Heating oxygen enters a cutting torch through this hose connection, at up to 4 bar, with soundness at 7 bar. It stands on the torch's brass cap, over a socket of 8.1 mm diameter and 8 mm depth; the gas leaves through the socket's floor, 3 mm off centre. The hose has a 60° conical nose and an M12 x 1 union nut, 14 mm across flats and 12 mm long, which when tight reaches 7 mm below the connection's end face. Two more unions stand 21 mm away, with their nuts 6 to 18 mm and 22 to 34 mm above the cap. The lower one's hose has a ferrule of 14.1 mm diameter that starts 20 mm above the cap, and the upper one's stem is 10.5 mm in diameter up to that height. An open spanner must reach every nut. Yearly need: 1,000.

Spanner room sets the height. With the end face 18 mm above the cap, this nut lies from 11 to 23 mm. The lower neighbour's nut is then free from 6 to 11 mm, and a spanner on it may stand out below, as the cap is 6 mm under that nut. Between the other two nuts only 18 to 20 mm is clear, as the lower hose's ferrule starts there, and a common 14 mm spanner is about 6 mm thick. On this nut it therefore lies between 11 and 20 mm, under the upper nut. Its head, about 30 mm wide, passes the upper stem: 15 + 5.25 = 20.25 mm, against 20.8 mm between the axes. Only the lower nut then limits its swing, which is 45° or more with the spanner's mouth toward that nut. Below the 9 mm thread the stem is slimmed to 10.5 mm, so that a spanner on the lower nut has room to swing past.

The end has a 60° seat, 9 mm wide at its mouth, that runs into a 4 mm bore. The wall round the bore is 3.2 mm at the stem, far more than 7 bar asks.

An 8 mm spigot, 5 mm long, is silver-brazed into the socket, and the stem's shoulder sets the height. The 3 mm left under the spigot lets the gas cross to its offset hole. Everything is round, so it is turned from free-cutting brass bar.

The model, in CadQuery:

```python
"""Short nipple, about Z: its end face lies on z = 0, the hose is toward +Z, and the cap's top is at z = -18."""

import math
import cadquery as cq

EDGE = 0.5  # lead-in chamfer
RELIEF = 2  # width of the groove behind a thread
NIPPLE_L = {"fuel": 13, "heating": 18, "cutting": 29}
NIPPLE_SPIGOT = (8, 5)
SMALL = dict(thread=12, pitch=1, length=9, seat=9, bore=4, nose=10.8, neck=9, af=14, nut=12, barb=6, hose=12, ferrule=19)  # M12 x 1


def cone_depth(d, size):
    """Where the 60 degree seat has that diameter."""
    return (d - size["seat"]) / 2 / math.tan(math.radians(30))


def thread_floor(size):
    return round(size["thread"] - 1.5 * size["pitch"], 1)


size = SMALL
length = NIPPLE_L["heating"]
spigot = NIPPLE_SPIGOT
slim = True

d, groove, bore, end = size["thread"], thread_floor(size), size["bore"], -size["length"]
lead = 0.7 * size["pitch"]
tip = -length - spigot[1]
stem = [(groove, -length)] if slim else [(groove, end - RELIEF), (d, end - RELIEF), (d, -length)]

# Half section as (diameter, z)
corners = [
    (size["seat"], 0),
    (d - 2 * lead, 0),
    (d, -lead),
    (d, end),
    (groove, end),
    *stem,
    (spigot[0], -length),
    (spigot[0], tip + EDGE),
    (spigot[0] - 2 * EDGE, tip),
    (bore, tip),
    (bore, cone_depth(bore, size)),
]

result = (
    cq.Workplane("XZ")
    .polyline([(dia / 2, z) for dia, z in corners])
    .close()
    .revolve(360, (0, 0, 0), (0, 1, 0))
)
```
